- A hydraulic cylinder swings on a pin between two steel ears. This part keeps the pin from sliding out. There are four such pins in each machine, a stone saw.
- Pin: 34.92 mm thick. Its plain end stands 0.8 mm proud of the outer ear and has an M8 thread in its middle; an M8 x 20 cap screw is available.
- Ear: hole 35 mm, its mouth chamfered to 36.6 mm; the ear reaches 42 mm from the pin's axis all round.
- The pin's other end has a 44 mm head.
- Load: no steady push along the pin, only what friction brings as the cylinder swings.
- It sits under a wet table, in slurry.
- 240 a year.

All this part has to do is overlap the hole's rim. A flat disc of 44 mm, the size of the pin's head, covers the ear's face by (44 - 36.6) / 2 = 3.7 mm all round.

It is laser-cut from 4 mm S235. That leaves 16 mm of the M8 screw in the pin. The 9 mm hole is the normal clearance for M8.

The screw pulls the disc against the pin's end, not against the ear. The pin stands 0.8 mm proud, so the disc never squeezes the ears together and the joint stays free.

Tumbling takes off the burrs of the cut, and zinc plating protects it from the wet.

The part in build123d (millimetres):

```python
"""Pin washer."""

from dataclasses import dataclass, replace
from build123d import *

UP = (0, 0, 1)
CUT = Mode.SUBTRACT
BRACKET_T = 4
CLEARANCE = {3: 3.4, 4: 4.5, 5: 5.5, 6: 6.6, 8: 9, 10: 11, 12: 13.5, 16: 17.5}
CLEVIS_T = 15
CLEVIS_GAP = 48
CLEVIS_HALF = CLEVIS_GAP / 2 + CLEVIS_T
CLEVIS_PIN = [(44, -CLEVIS_HALF - 8, -CLEVIS_HALF), (34.92, -CLEVIS_HALF, CLEVIS_HALF + 0.8)]


@dataclass(frozen=True)
class Bolts:
    """A pattern of screws. The points lie where the thread begins; the heads sit grip further along way."""

    d: int
    length: int
    grip: float
    way: tuple
    points: list
    kind: str = "Screw"
    fine: float = 0  # the pitch, if not coarse

    def at(self, *places):
        way = (places[0] * Pos(self.way)).position - places[0].position
        return replace(self, way=tuple(round(v, 6) for v in way), points=[(place * Pos(p)).position for place in places for p in self.points])

    def seats(self, lift=0):
        return [Plane(Vector(p) + Vector(self.way) * lift, z_dir=self.way).location for p in self.points]


CLEVIS_BOLT = Bolts(8, 20, BRACKET_T, UP, [(0, 0, CLEVIS_PIN[1][2])])


def plan(z=0):
    """Sketch plane with x and y; it extrudes upward."""
    return Plane.XY.offset(z)


def boss(plane, d, depth, at=((0, 0),), mode=Mode.ADD):
    with BuildSketch(plane) as s:
        with Locations(*[tuple(p)[:2] for p in at]):
            Circle(d / 2)
    extrude(s.sketch, depth, dir=plane.z_dir, mode=mode)


def hole(plane, d, depth, at=((0, 0),)):
    boss(plane, d, depth, at, CUT)


with BuildPart() as p:
    boss(plan(), CLEVIS_PIN[0][0], BRACKET_T)
    hole(plan(), CLEARANCE[CLEVIS_BOLT.d], BRACKET_T)

result = p.part
```
